A tracked dredging robot has a free-running front wheel in each track. This hub carries that wheel on its bearings. Positions are from the wheel's middle plane, along the axle.

- Wheel: plate 19.05 mm thick, centred on the datum, bore 60.3 mm, five 11 mm holes on an 80 mm circle for M10 × 30 screws from outboard.
- Axle: fixed, with a 25 mm collar that ends at ±26 mm. A 6204 bearing (20 × 47 × 14) sits against each end of it.
- Outside each bearing: a 25 × 47 × 7 shaft seal.
- Fork legs: inner faces at ±50.6 mm.
- Load: 7.1 kN radial, when the track pulls its hardest in reverse (3.56 kN in each run).
- Grease fed through the axle must fill the space between the bearings.
- Silty water, 10 m deep.
- 80 a year.

The load is modest, 3.6 kN on each bearing, so the hub's job is mainly to hold bearings, seals and wheel concentric. I turn it from S355 bar.

It is 98 mm long, which leaves 1.6 mm to each fork leg. Each end has a seat 23 mm deep, enough for the 14 mm bearing and the 7 mm seal with 2 mm over. The seat is bored 0.012 mm under 47 for a light press. Between the seats the bore narrows to 32 mm. That gives each outer ring a shoulder, clears the axle's collar and leaves room for grease.

A 60 mm barrel pilots the wheel and leaves 6.5 mm of wall around the bearings. The flange, 104 mm across and 13 mm thick, lies inboard of the wheel, so the wheel itself stays on the track's centre. Its five M10 threads run right through, and the screws reach 11 mm into them.

The part in build123d (millimetres):

```python
"""Idler hub."""

import math
from build123d import *

T19 = 19.05
HUB_FLANGE, HUB_PILOT, HUB_PCD, HUB_SCREWS = 104, 60, 80, 5
IDLER_HUB_L = 98


def polar(r, degrees, about=(0, 0)):
    return (about[0] + r * math.cos(math.radians(degrees)), about[1] + r * math.sin(math.radians(degrees)))


def heading(a, b):
    return math.degrees(math.atan2(b[1] - a[1], b[0] - a[0]))


def beside(a, b, along, left=0):
    """The point so far along the line from a to b, and so far to its left."""
    return polar(left, heading(a, b) + 90, polar(along, heading(a, b), a))


def closed_face(stops):
    """A face whose edge runs from stop to stop; a stop is a point, or the three points of an arc."""
    edges = []
    for here, there in zip(stops, stops[1:] + stops[:1]):
        if len(here) == 3:
            edges.append(Edge.make_three_point_arc(*here))
        if math.dist(here[-1], there[0]) > 1e-6:
            edges.append(Edge.make_line(here[-1], there[0]))
    face = Face(Wire(edges))
    return face if face.normal_at().Z > 0 else -face


def outline(corners):
    """A face through corners (x, y), or (x, y, radius) where they are round."""
    stops = []
    for before, corner, after in zip(corners[-1:] + corners, corners, corners[1:] + corners[:1]):
        p, radius = corner[:2], corner[2] if len(corner) > 2 else 0
        turn = (heading(p, after) - heading(before, p) + 180) % 360 - 180
        back, side = radius * math.tan(math.radians(abs(turn) / 2)), math.copysign(radius, turn)
        start = beside(p, before, back)
        centre = polar(side, heading(before, p) + 90, start)
        stops.append((start, beside(centre, p, radius), beside(p, after, back)) if radius else (p,))
    return closed_face(stops)


def chamfered(section):
    """The corners (r, z) of a turned section, in which (r, z, c) has a chamfer of c."""
    corners = []
    for before, p, after in zip(section[-1:] + section, section, section[1:] + section[:1]):
        corners += [beside(p, before, p[2]), beside(p, after, p[2])] if len(p) > 2 else [p]
    return corners


def half(section):
    """The half section of a turned piece, to revolve about z."""
    return Plane.XZ * outline(chamfered(section))


BEARINGS = {6204: (20, 47, 14, 28.6), 6206: (30, 62, 16, 40.3), 7206: (30, 62, 16, 42.6), 2205: (25, 52, 18, 32), 2207: (35, 72, 28, 42)}  # bore, outside, width, inner ring
TIGHT = 0.012
HUB_FACE, HUB_BACK = -T19 / 2, -T19 / 2 - 13
WHEEL_SEAT = 23


def wheel_bore(length):
    seat, end = (BEARINGS[6204][1] - TIGHT) / 2, length / 2
    return [(seat, end, 0.8), (seat, end - WHEEL_SEAT), (16, end - WHEEL_SEAT), (16, WHEEL_SEAT - end), (seat, WHEEL_SEAT - end), (seat, -end, 0.8)]


IDLER_HUB = [(HUB_PILOT / 2, -IDLER_HUB_L / 2, 1), (HUB_PILOT / 2, HUB_BACK), (HUB_FLANGE / 2, HUB_BACK, 1), (HUB_FLANGE / 2, HUB_FACE, 1),
             (HUB_PILOT / 2, HUB_FACE), (HUB_PILOT / 2, IDLER_HUB_L / 2, 1), *wheel_bore(IDLER_HUB_L)]

with BuildPart() as hub:
    revolve(half(IDLER_HUB), Axis.Z)
    with PolarLocations(HUB_PCD / 2, HUB_SCREWS, 36):
        Hole(10 / 2)

result = hub.part
```
